Two parallel steel cheeks, 4 mm thick with 46.8 mm between them, form a suspension lever that carries a castor to one side. They need a cross piece that stops them from shearing past each other. Worked down from the laden robot, the castor twists the lever with up to 80 N m. The cross piece is centred on a 16 mm hole in each cheek, and at full swing a strut's lugs leave 20 mm free above that centre. Other cross plates help, but this one should stand the twist alone. Indoor use, 1,000 a year.

Twist makes one cheek rise and the other fall, so the cross piece bends into an S. With the cheeks' middles 50.8 mm apart, 80 N m is a pair of forces of 1,575 N. At each end of the 46.8 mm span the moment is 1,575 × 23.4 = 37 N m.

A 30 × 30 × 2 mm square tube in S235 has a section modulus of about 1,800 mm³ and sees 20 MPa. A flat bar of 30 × 6 mm, laid level, would see about 205 MPa. The tube's half height of 15 mm also fits the 20 mm under the lugs.

It is sawn square to 46.8 mm, so its length sets the cheeks' distance in the welding jig. The ends stay open to the holes in the cheeks, which vent it. They drain it with the lever laid on its side; in a level tube, 5 mm of liquid stays below them.

The model, in build123d:

```python
"""Rocker tube."""

import functools
from build123d import *

POST, POST_T, POST_R = 30, 2, 4
HUB_W = 44
BUSH_FLANGE = (20, 1)
END_PLAY = 0.8  # side play of the bushed hub that sits between the cheeks
ROCKER_GAP = HUB_W + 2 * BUSH_FLANGE[1] + END_PLAY
once = functools.cache


def post(length):
    with BuildPart() as tube:
        with BuildSketch():
            RectangleRounded(POST, POST, POST_R)
            RectangleRounded(POST - 2 * POST_T, POST - 2 * POST_T, POST_R - POST_T, mode=Mode.SUBTRACT)
        extrude(amount=length)
    return tube.part


@once
def make_rocker_tube():
    """Joins the cheeks against twist. Drawn on end: its axis is z, and one cheek's inner face lies on z = 0."""
    return post(ROCKER_GAP)


result = make_rocker_tube()
```
